- Bears one end of a swinging monitor arm.
- Datum: the pivot's axis, upright. A hollow bolt with an M24 x 1.5 thread screws in from the arm's side; its 30 mm shoulder seats on the block, and its thread ends 17 mm below that face.
- On the same face turns a hub, 58 mm square with 9 mm corner radii.
- A 6 mm hardened pin, 22 mm from the axis on the side away from the support, limits the swing.
- The support is an upright aluminium plate, at least 58 mm wide. The hub must turn freely in front of it.
- Moment from monitor and arm: about 27 N m.
- Needed: 120 a year.

This is a short bracket with one thread and one pin, so a plain block of 6061-T6, milled square and welded to the plate, does the job.

The hub's corners sweep a radius of 20 x 1.414 + 9 = 37.3 mm. The block reaches 42 mm from the axis to the plate, which leaves 4.7 mm. On the other side it ends at 29 mm, flush with the hub. At 50 mm wide it leaves at least 4 mm of the plate on each side for the weld.

It is 18 mm thick, so the bolt's thread stays inside. The weakest section is beside the thread: 27 N m on (50 - 24) x 18² / 6 = 1,404 mm³ gives 19 MPa. The pin's hole goes right through and is reamed 0.02 mm under size, so the pin holds by its press fit.

The part in build123d (millimetres):

```python
"""Screen block."""

import functools
import math
from collections import namedtuple
from build123d import *

PITCH = {2.5: 0.45, 3: 0.5, 4: 0.7, 5: 0.8, 6: 1.0, 8: 1.25, 10: 1.5, 12: 1.75, 24: 1.5}  # M24 is the fine thread
DRILL_POINT = 118
PIN_PRESS = 0.02
HUB_W = 58
PIVOT_THREAD = 24
STOP_R = 22
STOP_PIN = 6
BLOCK_W = 50
BLOCK_T = 18
SCREEN_REACH = 42


def tan(degrees):
    return math.tan(math.radians(degrees))


Bore = namedtuple("Bore", "at d depth tap thread sink reamed", defaults=(0, 0, 0, False))


def reamed(places, d, depth):
    return [Bore(at, d, depth, reamed=True) for at in places]


def pinned(places, d, depth):
    """Reamed under size, for a hardened pin that is pressed in."""
    return reamed(places, round(d - PIN_PRESS, 2), depth)


def tapped(places, screw, thread):
    return [Bore(at, round(screw - PITCH[screw] + 0.001, 1), round(thread + 2 * PITCH[screw], 1), screw, thread) for at in places]


def tapped_through(places, screw, wall):
    return tapped(places, screw, wall + 2.5 * PITCH[screw])


@functools.cache
def drill_shape(d, depth, tap, thread, sink):
    above = 0.1  # starts just above the face
    corners = [(0, above), (0, -depth - d / 2 / tan(DRILL_POINT / 2)), (d / 2, -depth)]
    if tap:
        corners += [(d / 2, -thread), (tap / 2, -thread), (tap / 2, above)]
    else:
        corners += [(d / 2, (d - sink) / 2), (sink / 2 + above, above)] if sink else [(d / 2, above)]
    return Solid.revolve(Face(Wire.make_polygon([(r, 0, z) for r, z in corners])), 360, Axis.Z)


def drill(bores):
    add([b.at * drill_shape(b.d, b.depth, b.tap, b.thread, b.sink) for b in bores], mode=Mode.SUBTRACT)


def pivot_block_holes():
    """The face that a hub turns on is z = 0."""
    return tapped_through([Location()], PIVOT_THREAD, BLOCK_T) + pinned([Pos(-STOP_R, 0)], STOP_PIN, BLOCK_T + 1)


back = HUB_W / 2
front = SCREEN_REACH
width = BLOCK_W
radius = 0

with BuildPart() as block:
    with BuildSketch(), Locations(((front - back) / 2, 0)):
        RectangleRounded(back + front, width, radius) if radius else Rectangle(back + front, width)
    extrude(amount=-BLOCK_T)
    drill(pivot_block_holes())

result = block.part
```
